Design the outward half of a toy robot's left forearm. It closes over a rigid elbow and a set of three fingers, and is cemented to the inner half.

Datum: the shoulder axis at y = 0, z = 0; x outward from the robot's middle, −y forward.
- Seam at x = 51.8. The inner half's rim is 13.6 mm wide at z = −28.8 (centred on y = −0.6), 26.4 mm at z = −46 (y = −6.4) and 12.8 mm at z = −62.5 (y = −11.5).
- That half has one 2 mm pin, 3 mm long, at y = 0, z = −46.
- The elbow's shank enters from above: x = 45.6 to 54.4, y = ±3.5. Its ears, y = ±5.2, lie from z = −41.9 to −39.9.
- Finger tips at y, z = (−21, −65.7), (−14, −68.8) and (−7, −68.8). Each finger is 5.6 mm wide at 5.5 mm above its tip and 2 mm wide at 15.8 mm. They are laid in from the seam side.
- 30 N sideways at the finger tips.
- 100,000 a year, no side actions wanted.

The fingers decide the lower end. They come in from the seam, so each leaves through an arch that is open to that side and follows the finger's own outline with 0.15 to 0.3 mm of room, draft included. The wall between the arches ends in points at z = −59.2. All of this is drawn along x, so the mould opens straight.

The elbow's shank is held in the top wall and in a bulkhead at z = −39. With the push 39 mm below the top wall and the two supports about 9 mm apart, the bulkhead takes 30 × 39 / 9.3 = 126 N. Over 7 × 1.3 mm that is 14 MPa, which ABS bears. The ears sit just under the bulkhead, so the forearm cannot pull off.

The shell is 1.8 mm thick and bulges 12.4 mm from the seam at its widest. A post with a tapered 2.2 mm socket takes the other half's pin. Pin and shank together line up the halves for cementing: the shank keeps them from turning about the pin.

CAD program (CadQuery, mm):

```python
"""Left forearm outer."""

import math
import cadquery as cq

DRAFT = 0.6
LEAN = 2.0  # draft of the sculpted halves at their seam
GAP = 0.1  # with FIT, the least room round a finger in its arch
BOSS = 4.2
PIN = 2.0
PLAY, LEAD = 0.2, 0.4  # across a pin or spigot in its hole, and the lead-in at a hole's mouth
ARM_WALL = 1.8
FORE_SEAM = 51.8
FOREARM = [
    (-62.5, -11.5, 6.4, 1.1, (6.0, 2.1, 0.4), (4.0, 2.3, 1.8)),
    (-61.3, -11.2, 8.6, 1.0, (8.4, 2.1, 0.4), (7.2, 2.4, 3.6)),
    (-58.0, -10.2, 10.8, 0.7, (10.4, 2.0, 0.4), (10.2, 2.6, 4.4)),
    (-53.0, -8.6, 12.6, 0.3, (11.9, 1.9, 0.3), (11.8, 2.6, 3.0)),
    (-46.0, -6.4, 13.2, 0.0, (12.4, 1.9, 0.0), (12.2, 2.6, 1.0)),
    (-38.0, -3.6, 11.4, -0.3, (9.8, 2.0, -0.8), (11.4, 2.6, -0.5)),
    (-32.0, -1.5, 8.6, -0.7, (7.2, 2.3, -1.6), (10.2, 2.5, -1.3)),
    (-28.8, -0.6, 6.8, -1.0, (5.7, 2.5, -2.0), (9.0, 2.5, -1.6)),
]
ELBOW_BOTTOM = FOREARM[-1][0]
SHANK_X = (45.6, 54.4)
SHANK_HALF = 3.5
BULKHEADS, BULKHEAD, FIT = (-9.2, -39), 1.3, 0.05
FORE_PINS = [(0, -46)]
FINGER = [(0, 0, 0, 1.1, 1.5), (0.7, 0.1, 0, 2.0, 2.7), (2.5, 0.5, 0, 2.6, 3.9), (5.5, 1.3, 0, 2.8, 4.5), (9.0, 2.6, 0, 2.6, 4.2),
          (12.5, 3.7, 0, 2.0, 3.3), (14.8, 4.1, 0, 1.4, 2.2), (15.8, 4.1, 0, 1.0, 1.1)]
FINGER_TIPS = [(51.5, -21, -65.7), (56, -14, -68.8), (57.8, -7, -68.8)]
SCALLOP = -59.2


def slope(degrees):
    return math.tan(math.radians(degrees))


def cone(y, z, d0, d1, length):
    """A cone that stands on the seam and runs toward +x, d0 across at the seam and d1 at its end."""
    return cq.Workplane(obj=cq.Solid.makeCone(d0 / 2, d1 / 2, length, cq.Vector(FORE_SEAM, y, z), cq.Vector(1, 0, 0)))


def post(y, z, d, length, draft=DRAFT):
    """A boss or a cored hole: d across where it starts, and wider by the draft along its way."""
    return cone(y, z, d, d + 2 * length * slope(draft), length)


def mouth(y, z, d):
    """The lead-in of a hole of d that starts at the seam."""
    return cone(y, z, d + 2 * LEAD, d - 2 * GAP, LEAD + GAP)


def drafted(outline, start, end, grow=0, draft=DRAFT):
    """A prism over the outline from x = start to x = end, wider by the draft toward the end."""
    ends = [(start, grow), (end, grow + abs(end - start) * slope(draft))]
    wires = [outline(cq.Workplane("YZ", origin=(x, 0, 0)), g).val() for x, g in ends]
    return cq.Workplane(obj=cq.Solid.makeLoft(wires, True))


def oblong(u0, u1, v0, v1):
    return lambda plane, g: plane.polyline([(u0 - g, v0 - g), (u1 + g, v0 - g), (u1 + g, v1 + g), (u0 - g, v1 + g)]).close()


def arch(half, depth, fullness, place):
    """Half a rounded outline, from +half over depth to -half, leaning in by the draft. Fullness 2 is an ellipse, 6 nearly square."""
    lean = min(slope(LEAN) * depth, 0.3 * half)
    turns = [k * math.pi / 400 for k in range(401)]
    highs = [abs(math.sin(t)) ** (2 / fullness) if 0 < k < 400 else 0 for k, t in enumerate(turns)]
    fine = [((half - lean * h) * math.copysign(abs(math.cos(t)) ** (2 / fullness), math.cos(t)), depth * h) for t, h in zip(turns, highs)]
    run = [0]
    for a, b in zip(fine, fine[1:]):
        run.append(run[-1] + math.dist(a, b))
    points, i = [fine[0]], 0
    for k in range(1, 12):
        s = run[-1] * k / 12
        while run[i + 1] <= s:
            i += 1
        t = (s - run[i]) / (run[i + 1] - run[i])
        points.append(tuple(a + (b - a) * t for a, b in zip(fine[i], fine[i + 1])))
    points.append(fine[-1])
    pace = run[-1] / 12 / math.hypot(lean, depth)
    tangents = [place(-lean * pace, way * depth * pace) - place(0, 0) for way in (1, -1)]
    return cq.Edge.makeSpline([place(*p) for p in points], tangents=tangents, parameters=list(range(13)), scale=False)


def even(rows, count):
    """Rows at even steps, on curves that pass through the given ones and never overshoot them."""
    steps = [math.hypot(b[0] - a[0], max(abs(v - u) for u, v in zip(a[1:], b[1:]))) for a, b in zip(rows, rows[1:])]
    rates = [[(v - u) / h for u, v in zip(a, b)] for a, b, h in zip(rows, rows[1:], steps)]
    slopes = [rates[0], *([2 * p * q / (p + q) if p * q > 0 else 0 for p, q in zip(a, b)] for a, b in zip(rates, rates[1:])), rates[-1]]
    out = []
    for i in range(count):
        s, k = i * sum(steps) / (count - 1), 0
        while k < len(steps) - 1 and s > steps[k]:
            s, k = s - steps[k], k + 1
        t, h = s / steps[k], steps[k]
        out.append([(1 + 2 * t) * (1 - t) ** 2 * a + t * (1 - t) ** 2 * h * p + t * t * (3 - 2 * t) * b + t * t * (t - 1) * h * q
                    for a, b, p, q in zip(rows[k], rows[k + 1], slopes[k], slopes[k + 1])])
    return out


def forearm(inset=0):
    """The left forearm outside its seam, lofted along z. With an inset it is the room inside."""
    sections = []
    for z, centre, half, lift, depth, fullness, rise, *_ in even([(*r[:4], *r[4], *r[5]) for r in FOREARM], 22):
        def place(u, v):
            return cq.Vector(FORE_SEAM + v, centre + u, z + lift * inset + rise * v / depth)

        edge = arch(half - inset, depth - inset, fullness, place)
        sections.append(cq.Wire.assembleEdges([edge, cq.Edge.makeLine(edge.endPoint(), edge.startPoint())]))
    return cq.Workplane(obj=cq.Solid.makeLoft(sections))


def finger_arch(y, z):
    """The outline in which a finger leaves the forearm, for a tip at y and z."""
    widest, middle, end = FINGER[3], FINGER[5], FINGER[-1]
    return lambda plane, g: (
        plane.moveTo(y + widest[3] + g, z - 1)
        .lineTo(y + widest[3] + g, z + widest[0])
        .threePointArc((y + middle[3] + g, z + middle[0]), (y + end[3] + g, z + end[0] + g))
        .lineTo(y - end[3] - g, z + end[0] + g)
        .threePointArc((y - middle[3] - g, z + middle[0]), (y - widest[3] - g, z + widest[0]))
        .lineTo(y - widest[3] - g, z - 1)
        .close()
    )


def finger_windows():
    """Three arches in the forearm's outer half, open to its seam, so that the fingers go in from inside."""
    far = FORE_SEAM + 14
    windows = [drafted(finger_arch(y, z), far, FORE_SEAM - 1, GAP + FIT) for _, y, z in FINGER_TIPS]
    return [*windows, drafted(oblong(FINGER_TIPS[0][1], FINGER_TIPS[2][1], -66, SCALLOP), far, FORE_SEAM - 1)]


def shank_notches(end, bulkhead):
    """Where the elbow's shank lies in the half's end wall and in its bulkhead."""
    notch = oblong(-SHANK_HALF, SHANK_HALF, min(end, bulkhead) - 1, max(end, bulkhead) + 1)
    return [drafted(notch, SHANK_X[1] + FIT, FORE_SEAM - 1, FIT), drafted(notch, FORE_SEAM + 0.6, FORE_SEAM - 0.1, FIT, 30)]


def make_left_forearm_outer():
    # the room inside, less the bulkhead and the posts for the pins
    bulkhead = BULKHEADS[1]
    room = forearm(ARM_WALL).cut(drafted(oblong(-20, 20, bulkhead - BULKHEAD / 2, bulkhead + BULKHEAD / 2), FORE_SEAM, FORE_SEAM + 15))
    for y, z in FORE_PINS:
        room = room.cut(post(y, z, BOSS, 14))
    half = forearm().cut(room)

    for y, z in FORE_PINS:
        half = half.cut(post(y, z, PIN + PLAY, 6, -DRAFT)).cut(mouth(y, z, PIN + PLAY))
    for opening in [*shank_notches(ELBOW_BOTTOM, bulkhead), *finger_windows()]:
        half = half.cut(opening)
    return half


result = make_left_forearm_outer()
```
